Round the sample block of a thermal cycler we need a tray that catches spills and leaves room for the skirt of a PCR plate. In mm: x and y from the block's centre, z up from the steel chassis on which it stands.

- Block: 118 x 76 at its foot, underside at z 4.5, 4 to 105 °C.
- A 128 x 86 sponge gasket presses up at z 4.5, under block and tray alike.
- Plate skirt: 127.76 x 85.48, reaching down to z 6.9.
- Housing deck: opening 143 x 101, top z 16, underside z 13. A 3 mm sponge below it is to be squeezed to 2.
- Four M4 screws at (±67.1, ±60) pass through this part and the chassis and hold up the heat sink. The lid's 250 N puts 63 N on each.
- Leads leave at front and back, at z 2.5, within x ±50.

It is wiped with 70% ethanol. Plan for 1,500 a year.

Heat picks the material. The tray stands 0.6 mm from a block at 105 °C, where PC-ABS would soften. PPS with 40% glass keeps its shape there and resists ethanol. It is injection moulded with 2 mm walls and 1 degree of draft.

The tray is 138 x 96 mm inside, about 5 mm clear of the plate's skirt all round. Its floor lies at z 6.5, 0.4 mm under the skirt, so the plate seats in the wells and not on the tray. The floor's underside is level with the block's, so one flat gasket seals both.

Outside, a ledge at z 11 presses the second sponge against the deck. Spills on the deck then stay above it. The skirt below the ledge carries that pressure down to the chassis.

Notches 120 mm wide and 7 mm high let the leads out at front and back. Four ears, 3 mm thick, lie under the heads of the sink screws and are only squeezed, so no extra fasteners are needed.

CAD program (CadQuery, mm):

```python
"""Block frame. Stands on the chassis; its floor lies level with the block's flange on the same gasket, and its ledge presses another under the deck."""

import math
import cadquery as cq

WALL = 3
DECK = 169
SHEET = 2
BLOCK_TOP = 170.5
BLOCK_H = 13
BLOCK_Z = BLOCK_TOP - BLOCK_H
BLOCK_FLANGE = (118, 76)
PELTIER_H = 4
PELTIER_PITCH = 35
PAD_H = 2.5
PAD_Z = BLOCK_Z - PELTIER_H
SINK_TOP = PAD_Z - PAD_H
FIN_PITCH = PELTIER_PITCH / 6
SINK_SCREWS = [(s * 11.5 * FIN_PITCH, y) for s in (-1, 1) for y in (-60, 60)]
FRAME, FRAME_WALL = (142, 100), 2  # a tray that takes the 127.76 x 85.48 full skirt of an SBS plate
GASKET_FITTED = 2
EAR_T = 3
FRAME_SKIRT, FRAME_LEDGE = (150, 108), DECK - WALL - GASKET_FITTED - SINK_TOP - SHEET
FRAME_FLOOR = BLOCK_Z - SINK_TOP - SHEET


def tan(angle):
    return math.tan(math.radians(angle))


def drafted(x, y, size, r, z0, z1, draft=1):
    """A rounded block of this size at z0 that narrows toward z1."""
    less = abs(z1 - z0) * tan(draft)
    start = cq.Sketch().rect(size[0], size[1]).vertices().fillet(r)
    end = cq.Sketch().rect(size[0] - 2 * less, size[1] - 2 * less).vertices().fillet(r)
    return (
        cq.Workplane("XY", origin=(x, y, z0))
        .placeSketch(start, end.moved(cq.Location(cq.Vector(0, 0, z1 - z0))))
        .loft(ruled=True)
    )


def bore(places, d, depth=8):
    """Round cutters for the holes in the ears, half above and half below z = 0."""
    return cq.Workplane("XY").pushPoints(places).circle(d / 2).extrude(depth / 2, both=True)


def frame_notches():
    """The ways out for the leads of modules and sensors."""
    return [drafted(0, s * (FRAME[1] / 2 + 11), (120, 20), 1, -1, FRAME_LEDGE - 4, 3) for s in (1, -1)]


top, floor, tray = DECK - SINK_TOP - SHEET, FRAME_FLOOR, [side - 2 * FRAME_WALL for side in FRAME]
frame = drafted(0, 0, [side + 0.6 for side in FRAME_SKIRT], 8, 0, FRAME_LEDGE)
frame = frame.cut(drafted(0, 0, [side + 0.6 - 2 * FRAME_WALL for side in FRAME_SKIRT], 6, 0, FRAME_LEDGE - FRAME_WALL))
for z in (top, floor):
    frame = frame.union(drafted(0, 0, [side + 0.2 for side in FRAME], 4, FRAME_LEDGE - 1, z))
frame = frame.cut(drafted(0, 0, tray, 2, top, floor + FRAME_WALL))
frame = frame.cut(drafted(0, 0, [side + 1.2 for side in BLOCK_FLANGE], 2.5, floor - 1, floor + 3))
for notch in frame_notches():
    frame = frame.cut(notch)
for x, y in SINK_SCREWS:
    frame = frame.union(drafted(math.copysign(68, x), y, (12, 14), 2, 0, EAR_T))

result = frame.cut(bore(SINK_SCREWS, 4.5))
```
